The joint of a dirt bike's drive chain needs a bearing sleeve between the pin and the roller. Measure from the middle plane of the chain.

- A hard pin, 3.96 mm in diameter (3.97 plated), swings 36 degrees inside the sleeve.
- Two plates, each 1.8 mm thick, lie between 3.2 and 5.0 mm on each side. Their holes are 5.6 mm H9. The sleeve must hold them square and never turn in them.
- Further plates slide past at 5.1 mm, so nothing may stand out that far.
- A roller with a 5.8 mm bore turns on the sleeve between the inner plates.

The pull is 3,730 N, with a blow at each sprocket tooth. The chain is scrapped when a joint has worn by 0.25 mm, shared with the pin. Lubrication is by occasional oil, in dust and mud. Quantity: 23.2 million a year.

Wear inside and blows outside call for a hard skin on a tough core. I use 16MnCr5, carburised only 0.2 mm deep, so that about half of the 0.79 mm wall stays tough.

The sleeve is 10.0 mm long, flush with the plates' outer faces. The pin then bears on 3.96 × 10 mm, which gives 94 MPa at 3,730 N. The outside is ground to 5.64 mm, 0.04 mm tight in a 5.6 mm hole. In the largest H9 hole 0.01 mm is left, which is thin but still tight. A 0.2 mm chamfer at each end leads it into the plates.

The bore is 4.07 mm. Its 0.10 mm of play on the plated pin lets it stay as formed, even though pressing closes the ends by about 0.03 mm. Cold extrusion from a slug suits 23 million a year and leaves no seam under the roller.

The part in FreeCAD (millimetres):

```python
"""Bush."""

import FreeCAD as App
import Part
from FreeCAD import Vector

INNER_WIDTH = 6.4  # size 420: 6.35 at least
PLATE_T = 1.8
BUSH_D, BUSH_BORE, BUSH_LEAD = 5.64, 4.07, 0.2  # the bore stays as formed; the press fit closes its ends by 0.03
INNER_LINK = INNER_WIDTH + 2 * PLATE_T  # over the inner plates, which are pressed flush with the bushes

bush = Part.makeCylinder(BUSH_D / 2, INNER_LINK, Vector(0, 0, -INNER_LINK / 2))
rims = [e for e in bush.Edges if isinstance(e.Curve, Part.Circle)]
bush = bush.makeChamfer(BUSH_LEAD, rims)
bush = bush.cut(Part.makeCylinder(BUSH_BORE / 2, 2 * INNER_LINK, Vector(0, 0, -INNER_LINK)))

result = bush
Part.show(result)
```
